- Needed: 2,700 a year, nine in each crop-spraying drone.
- Job: hold two 2.5 mm body plates 62 mm apart, and take screws from above and below.
- Each plate has a 3.4 mm hole on the spacer's axis. The screws are M3 and reach up to 7.5 mm past the plate's inner face.
- One spacer passes through an 8 mm hole in a foam sheet, and power leads run close to several; keep within 8 mm across.
- Load: the tightened screws, about 1 kN. Those under the battery hatch also bear a quarter of 4 kg of packs at 5 g, about 50 N each.
- Damp air inside the box, and vibration from the rotors.

This is a short strut whose length matters most, so I turn it from 6061-T6 bar, face both ends to 62 mm and anodise it.

A 7 mm diameter passes the 8 mm hole with 0.5 mm all round. Beside the M3 thread it leaves 38.5 - 7.1 = 31 mm2, so a 1 kN screw load gives about 32 MPa. The 50 N from the packs hardly adds to that.

Both ends are tapped M3, 9 mm deep, so a screw reaching 7.5 mm doesn't bottom before it clamps. The core holes go 1.5 mm deeper for the tap's lead. The middle stays solid, as drilling right through would save little. Chamfers of 0.3 mm keep burrs from lifting the plates.

The model, in CadQuery:

```python
"""Spacer."""

import cadquery as cq

BODY_INSIDE = 62
SPACER_D, SPACER_THREAD = 7, 9
PITCH = {3: 0.5, 4: 0.7, 5: 0.8, 10: 1}


def tapped(body, face, d, depth):
    """Blind threads, their core holes three pitches deeper."""
    return (
        body.faces(face)
        .workplane(origin=(0, 0, 0))
        .cboreHole(d - PITCH[d], d, depth, depth + 3 * PITCH[d])
    )


part = (
    cq.Workplane("XY")
    .circle(SPACER_D / 2)
    .extrude(BODY_INSIDE)
    .faces("<Z or >Z")
    .edges()
    .chamfer(0.3)
)
part = tapped(part, ">Z", 3, SPACER_THREAD)
part = tapped(part, "<Z", 3, SPACER_THREAD)

result = part
```
